The wire feeder on our welding cart needs a front cover. Heights are from the deck, depths from the feeder's front, widths from the cart's middle line.

It is welded between two frame sides with inner faces at 58 and 245, and onto a tray whose top is at 3. The sides' edge runs straight up to 174, slopes back to 270 high at 140 deep, then rises 9 more and runs back to 222.

The torch connector points forward at width 186, height 115. Its plug is 48 across, and the 28 mm hose turns upward as soon as it is out. Behind the front hangs a gas valve case, 56 high, on two M4 screws at widths 105 and 205, height 48. A 22 mm inching button must be easy to see and press. Fitters lift the feeder, about 15 kg, onto the deck and want a hand hold. 300 a year.

One strip of 2 mm S235, 187 wide, follows the frame up its front and slope, then runs level; its two bends make front, slope and top without a seam. It is cut by laser, bent, tumbled so that the hand hold has no sharp edge, and welded in.

The hose decides the main opening. It is 92 wide, centred on the connector, and runs from 87 high up through the first bend and 58 mm along the slope, so that the hose can rise without rubbing on an edge. It starts above the valve case, which ends at 76.

The slope faces the operator, so the button's 22.5 mm hole is there, at width 88. Beside it is the hand hold, 104 × 30 with R10 corners, and 49 mm of sheet remain between it and the hose opening. Two 4.5 mm holes take the valve's screws. Below the valve case the foot is cut away from width 100 to 225, which leaves a gap 12 mm high above the tray; the front meets the tray, and is welded to it, only over 42 mm at one end and 20 mm at the other.

The part in FreeCAD (millimetres):

```python
"""Feeder hood. Front, slope and top in one sheet; x runs up the front, and y to the left across it."""

import math
import FreeCAD as App
import Part
from FreeCAD import Vector

CLEAR = {3: 3.4, 4: 4.5, 5: 5.5, 6: 6.6, 8: 9, 10: 11, 12: 13, 16: 17}  # clearance holes
PANEL_HOLE = 22.5
TRAY_SHEET = 3
FRAME_X = (55, 248)
FRAME_SHEET = 3
HOOD_SHEET = 2
FRAME_FRONT = 174
FRAME_SLOPE = 140
FRAME_HEIGHT = 270
FRAME_DEPTH = 222
WIRE_X = 186
WIRE_Z = 115
VALVE_SCREWS, VALVE_HEIGHT, INCH_BUTTON = (105, 205), 48, (88, 105)


def outline(points):
    """A closed face in XY; a third number rounds that corner."""
    bends = []
    for before, point, after in zip(points[-1:] + points[:-1], points, points[1:] + points[:1]):
        corner = Vector(point[0], point[1], 0)
        if len(point) < 3:
            bends.append([corner])
            continue
        back = (Vector(before[0], before[1], 0) - corner).normalize()
        ahead = (Vector(after[0], after[1], 0) - corner).normalize()
        half = back.getAngle(ahead) / 2
        reach = point[2] / math.tan(half)
        middle = (back + ahead).normalize() * (point[2] / math.sin(half) - point[2])
        bends.append([corner + back * reach, corner + middle, corner + ahead * reach])
    edges = []
    for bend, following in zip(bends, bends[1:] + bends[:1]):
        if len(bend) == 3:
            edges.append(Part.Arc(*bend).toShape())
        edges.append(Part.LineSegment(bend[-1], following[0]).toShape())
    return Part.Face(Part.Wire(edges))


def block(x, y, z):
    """A box between pairs of coordinates."""
    return Part.makeBox(x[1] - x[0], y[1] - y[0], z[1] - z[0], Vector(x[0], y[0], z[0]))


def holes(shape, places, diameter, depth):
    """Holes down each place's z."""
    for place in places:
        drill = Part.makeCylinder(diameter / 2, depth, Vector(0, 0, -depth))
        shape = shape.cut(drill.transformed(place.toMatrix()))
    return shape


def folded(skin, sheet, y):
    """The section at y of a bent sheet whose upper skin runs through these (x, z); a third number is that bend's inside radius, else the sheet's thickness."""
    ways = [Vector(b[0] - a[0], b[1] - a[1], 0).normalize() for a, b in zip(skin, skin[1:])]
    upper, lower = [], []
    for point, before, after in zip(skin, ways[:1] + ways, ways + ways[-1:]):
        mitre = Vector(before.y + after.y, -before.x - after.x, 0) * (sheet / (1 + before.dot(after)))
        inside, turn = point[2] if len(point) > 2 else sheet, before.cross(after).z
        radii = [(), ()] if abs(turn) < 1e-6 else [(inside,), (inside + sheet,)][::1 if turn > 0 else -1]
        upper.append((*point[:2], *radii[0]))
        lower.append((point[0] + mitre.x, point[1] + mitre.y, *radii[1]))
    upright = App.Placement(Vector(0, y, 0), App.Rotation(Vector(1, 0, 0), 90))
    return outline(upper + lower[::-1]).transformed(upright.toMatrix())


def corners(width, length, at=(0, 0)):
    return [(at[0] + x * width / 2, at[1] + y * length / 2) for y in (-1, 1) for x in (-1, 1)]


HOOD_SKIN = [(TRAY_SHEET, 0), (FRAME_FRONT, 0), (FRAME_HEIGHT, -FRAME_SLOPE), (FRAME_HEIGHT, 12 - FRAME_DEPTH)]
HOOD_ANGLE = math.degrees(math.atan2(FRAME_SLOPE, FRAME_HEIGHT - FRAME_FRONT))
HOOD_SLOPE = App.Placement(Vector(FRAME_FRONT, 0, 0), App.Rotation(Vector(0, 1, 0), HOOD_ANGLE))
HOOD_BUTTON = HOOD_SLOPE * App.Placement(Vector(INCH_BUTTON[1], -INCH_BUTTON[0], 0), App.Rotation())

left, right = -FRAME_X[0] - FRAME_SHEET, -FRAME_X[1] + FRAME_SHEET
hood = folded(HOOD_SKIN, HOOD_SHEET, right).extrude(Vector(0, left - right, 0))

near, far = -WIRE_X - 46, -WIRE_X + 46
opening = outline([(WIRE_Z - 28, near, 10), (FRAME_FRONT + 5, near), (FRAME_FRONT + 5, far), (WIRE_Z - 28, far, 10)])
hood = hood.cut(opening.extrude(Vector(0, 0, -12)))  # the hose's opening runs through the bend
opening = outline([(-5, near), (58, near, 10), (58, far, 10), (-5, far)]).extrude(Vector(0, 0, -12))
hood = hood.cut(opening.transformed(HOOD_SLOPE.toMatrix()))

grip = outline([(*corners(30, 104, (122, -WIRE_X + 8))[k], 10) for k in (0, 1, 3, 2)])
grip = grip.extrude(Vector(0, 0, -HOOD_SHEET))
hood = hood.cut(grip.transformed(HOOD_SLOPE.toMatrix()))  # hand hold

hood = hood.cut(block((0, 15), (-225, -100), (-HOOD_SHEET, 0)))
hood = holes(hood, [HOOD_BUTTON], PANEL_HOLE, HOOD_SHEET)
valve = [App.Placement(Vector(VALVE_HEIGHT, -x, 0), App.Rotation()) for x in VALVE_SCREWS]
hood = holes(hood, valve, CLEAR[4], HOOD_SHEET)

result = hood.removeSplitter()
Part.show(result)
```
